This block joins a steel leaf-spring foot to the pyramid adapter above it. Its datum is the middle of the adapter's flat seat, 36.9 mm across. The adapter has a 17.96 mm spigot, 9 mm long, an M8 × 20 bolt from below with a 16 mm washer, and a 4 mm pin 14 mm ahead. The leaf's top lies 37.9 mm below the seat on the axis and rises 13° toward the heel. Three M6 × 16 screws pass up through its 6 mm, square to the slope: one 36 mm behind the axis, two 26.3 mm behind and 12 mm to each side. The leaf thins from 8 mm behind the axis forward. Its tip, 158 mm ahead, takes 1,050 N, and more in a stumble. Room is 54 mm wide, from 45 mm ahead to 50 mm behind. 100 a year.

Push-off prises the leaf off the block. About the edge where the leaf starts to thin, the tip's 1,050 N makes some 175 Nm, which asks up to 3.3 kN of the rear screw. The block is 6061 aluminium with M6 threads 13 mm deep, so the screws hold 10 mm of thread.

It is milled from a blank 40 mm wide, which covers the adapter's seat. The underside follows the leaf's 13° slope and carries on flat past the clamped length. The thinning leaf leaves about 0.6 mm there; in a stumble it bends up against this nose and is backed by it.

An 18 mm bore centres the spigot. The bolt's head sits in a 17.5 mm well from below, so the adapter goes on before the leaf covers the well. The pin is pressed in 4 mm deep. The heel corners are rounded to 16 mm to fit a foot's shape, and the front has a shallow scallop.

The model, in FreeCAD:

```python
"""Ankle block. Its origin is the middle of the pyramid's seat. The keel's taper leaves 0.6 under its nose, which backs the leaf from about 1500 N."""

import FreeCAD as App
import Part
from FreeCAD import Vector
from math import cos, radians, sin, sqrt, tan

EDGE = 0.5  # lead-in of bores and shafts
DOME_R, DOME_BASE = 22, 12
DOME_RIM = sqrt(DOME_R**2 - DOME_BASE**2)
CLEARANCE = {4: 4.5, 5: 5.5, 6: 6.6, 8: 9}
PIN_PRESS = 0.02  # holes for m6 dowels are reamed so much under size
SHELL_WALL = 2.5
SOCK_T = 0.8
KEEL_W = 54
KEEL_HEEL = 118
KEEL_SLOPE = 13
KEEL_R = 200
KEEL_TOE = 50
KEEL_TIP = -158
KEEL_T = 6
KEEL_SCREW, KEEL_SCREWS, KEEL_TAP = 6, [(0, 15), (-12, 25), (12, 25)], 13  # across, and along from the heel end
ANKLE_BLOCK_W, ANKLE_BLOCK_TOP, ANKLE_BLOCK_FROM, ANKLE_BLOCK_TO, ANKLE_CORNER = 40, 67, 6, 76, 16
ANKLE_WINDOW, ANKLE_WINDOW_D = (-33, 47), 24  # lightens the block
ADAPTER_SPIGOT_D = 18
ADAPTER_SPIGOT = 9
ADAPTER_BOLT = 8
ADAPTER_WELL = 17.5
ADAPTER_GRIP = 17.5
DOWEL_D, DOWEL_LENGTH, DOWEL_OUT = 4, 8, 14
KEEL_FLOOR = SHELL_WALL + SOCK_T
KEEL_BEND = (KEEL_TIP + KEEL_TOE + KEEL_R * sin(radians(KEEL_SLOPE)), KEEL_FLOOR + KEEL_R * (1 - cos(radians(KEEL_SLOPE))))
KEEL_END = (KEEL_BEND[0] + KEEL_HEEL * cos(radians(KEEL_SLOPE)), KEEL_BEND[1] + KEEL_HEEL * sin(radians(KEEL_SLOPE)))


def rounded(*corners):
    """A face with convex corners (point, r), each filleted; r = 0 is a sharp corner."""
    bends = []
    for (a, _), (b, r), (c, _) in zip(corners[-1:] + corners[:-1], corners, corners[1:] + corners[:1]):
        back, on = (a - b).normalize(), (c - b).normalize()
        half = back.getAngle(on) / 2
        middle = b + (back + on).normalize() * (r / sin(half) - r)
        bends.append((b + back * (r / tan(half)), middle, b + on * (r / tan(half)), r))
    edges = []
    for (start, middle, end, r), following in zip(bends, bends[1:] + bends[:1]):
        if r:
            edges.append(Part.Arc(start, middle, end).toShape())
        edges.append(Part.LineSegment(end, following[0]).toShape())
    return Part.Face(Part.Wire(edges))


def tapped(d, pitch, depth):
    """A blind thread along +z, drilled three pitches deeper."""
    r, drill = d / 2, (d - pitch) / 2
    floor = depth + 3 * pitch
    tip = floor + drill / tan(radians(59))
    points = [(0, 0), (r, 0), (r, depth), (drill, depth), (drill, floor), (0, tip), (0, 0)]
    profile = Part.Face(Part.makePolygon([Vector(x, 0, z) for x, z in points]))
    return profile.revolve(Vector(0, 0, 0), Vector(0, 0, 1), 360)


def on_keel(along, up):
    c, s = cos(radians(KEEL_SLOPE)), sin(radians(KEEL_SLOPE))
    return KEEL_END[0] - along * c - up * s, KEEL_END[1] - along * s + up * c


BLOCK_HEEL = on_keel(ANKLE_BLOCK_FROM, KEEL_T)
BLOCK_TOE = on_keel(ANKLE_BLOCK_TO, KEEL_T)
BLOCK_BACK = BLOCK_HEEL[1] + KEEL_TAP + 5
ANKLE_SIDE = [(*BLOCK_TOE, 2), (*BLOCK_HEEL, 0), (BLOCK_HEEL[0], BLOCK_BACK, 3), (DOME_RIM + 3, ANKLE_BLOCK_TOP, 3), (BLOCK_TOE[0], ANKLE_BLOCK_TOP, 3)]
half = ANKLE_BLOCK_W / 2

# A side view, extruded to its width and bevelled on both sides
side = rounded(*[(Vector(-half, y, z - ANKLE_BLOCK_TOP), r) for y, z, r in ANKLE_SIDE])
part = side.extrude(Vector(ANKLE_BLOCK_W, 0, 0))
part = part.makeChamfer(EDGE, [e for e in part.Edges if abs(abs(e.CenterOfMass.x) - half) < 1e-5])

plan = rounded(
    (Vector(-half, -KEEL_W, -ANKLE_BLOCK_TOP), 0),
    (Vector(half, -KEEL_W, -ANKLE_BLOCK_TOP), 0),
    (Vector(half, BLOCK_HEEL[0], -ANKLE_BLOCK_TOP), ANKLE_CORNER),
    (Vector(-half, BLOCK_HEEL[0], -ANKLE_BLOCK_TOP), ANKLE_CORNER),
)
part = part.common(plan.extrude(Vector(0, 0, 2 * ANKLE_BLOCK_TOP)))

down = Vector(0, 0, -1)
part = part.cut(Part.makeCylinder(ADAPTER_SPIGOT_D / 2, ADAPTER_SPIGOT + EDGE, Vector(0, 0, 0), down))
part = part.cut(Part.makeCylinder(CLEARANCE[ADAPTER_BOLT] / 2, ANKLE_BLOCK_TOP, Vector(0, 0, 0), down))
part = part.cut(Part.makeCylinder(ADAPTER_WELL / 2, ANKLE_BLOCK_TOP - ADAPTER_GRIP, Vector(0, 0, -ANKLE_BLOCK_TOP)))
part = part.cut(Part.makeCylinder((DOWEL_D - PIN_PRESS) / 2, DOWEL_LENGTH / 2, Vector(0, -DOWEL_OUT, 0), down))
window = Vector(-half, ANKLE_WINDOW[0], ANKLE_WINDOW[1] - ANKLE_BLOCK_TOP)
part = part.cut(Part.makeCylinder(ANKLE_WINDOW_D / 2, ANKLE_BLOCK_W, window, Vector(1, 0, 0)))
for x, along in KEEL_SCREWS:
    y, z = on_keel(along, KEEL_T)
    screw = tapped(KEEL_SCREW, 1, KEEL_TAP)
    screw.Placement = App.Placement(Vector(x, y, z - ANKLE_BLOCK_TOP), App.Rotation(Vector(1, 0, 0), KEEL_SLOPE))
    part = part.cut(screw)

result = part.removeSplitter()
Part.show(result)
```
